Solder wire is drawn from a spool on a moving robot head. Operators swap spools by hand, taking off only a thumb screw, and the spool mustn't overrun when the head stops. Design the pin that it turns on. Distances are from the support arm's face, in mm.
- Arm: two M3 screws come through it, 5 either side of the axis, and stand 6 out of its face.
- Spool: 570 g full, bore 16.3, front face 2 off the arm, 50 wide. Its far end has a recess 26 across and 7 deep.
- Brake: a felt ring, bore 16.5 and 2.5 thick, on a 25 washer, pressed into that recess by an M5 thumb screw with 10 of thread. The felt should be squeezed by 0.5, whoever tightens it.

The axis lies level. Make 300 a year.

The brake must not depend on the operator's hand, so length sets it. The spool's bore ends at 2 + 50 − 7 = 45 mm. Felt squeezed to 2 mm brings the washer to 47 mm, and there the spindle ends. The thumb screw pulls the washer hard against that end, and the felt always gets the same 0.5 mm.

The shaft is 16 mm, with 0.3 mm of play in the bore and a 1 mm chamfer that helps the spool on. At the arm a collar, 22 mm across and 2 mm thick, keeps the spool's rim off the arm and steadies the spindle.

Two M3 threads, 8 mm deep, hold it and keep it from turning when the thumb screw is loosened. An M5 thread 12 mm deep leaves room for the screw's 10 mm. A full spool weighs 5.6 N, so aluminium is ample; I turn it from 6061 bar.

The part in CadQuery (millimetres):

```python
"""Spool spindle. Stays on the arm; the thumb screw clamps the washer on its end, and the washer presses the felt on the spool, which so can't overrun"""

import cadquery as cq

PITCH = {2.5: 0.45, 3: 0.5, 4: 0.7, 5: 0.8, 6: 1, 8: 1.25, 10: 1.5}
SPOOL_W = 50
SPINDLE_D = 16
SPOOL_RECESS = 7
SPINDLE_COLLAR = 2
SPINDLE_SCREWS = 10
FELT_T = 2.5
FELT_SQUEEZE = 0.5
UP = (0, 0, 1)
DOWN = (0, 0, -1)


def both(size, middle=0):
    return middle - size / 2, middle + size / 2


def tapped(m, depth, places):
    """A blind thread, drilled three pitches deeper."""
    thread = places.circle(m / 2).extrude(depth)
    drill = places.circle(round(m - PITCH[m], 1) / 2).extrude(depth + 3 * PITCH[m])
    return thread.union(drill)


SPINDLE_L = SPINDLE_COLLAR + SPOOL_W - SPOOL_RECESS + FELT_T - FELT_SQUEEZE
SPINDLE_PROFILE = [(11, 0), (11, SPINDLE_COLLAR), (SPINDLE_D / 2, SPINDLE_COLLAR), (SPINDLE_D / 2, SPINDLE_L - 1), (SPINDLE_D / 2 - 1, SPINDLE_L)]

screws = cq.Workplane(cq.Plane((0, 0, 0), (1, 0, 0), UP)).pushPoints([(x, 0) for x in both(SPINDLE_SCREWS)])
end = cq.Workplane(cq.Plane((0, 0, SPINDLE_L), (1, 0, 0), DOWN))

spindle = (
    cq.Workplane("XZ")
    .polyline([(0, 0), *SPINDLE_PROFILE, (0, SPINDLE_L)])
    .close()
    .revolve(360, (0, 0, 0), (0, 1, 0))
    .cut(tapped(3, 8, screws))
    .cut(tapped(5, 12, end))
)

result = spindle
```
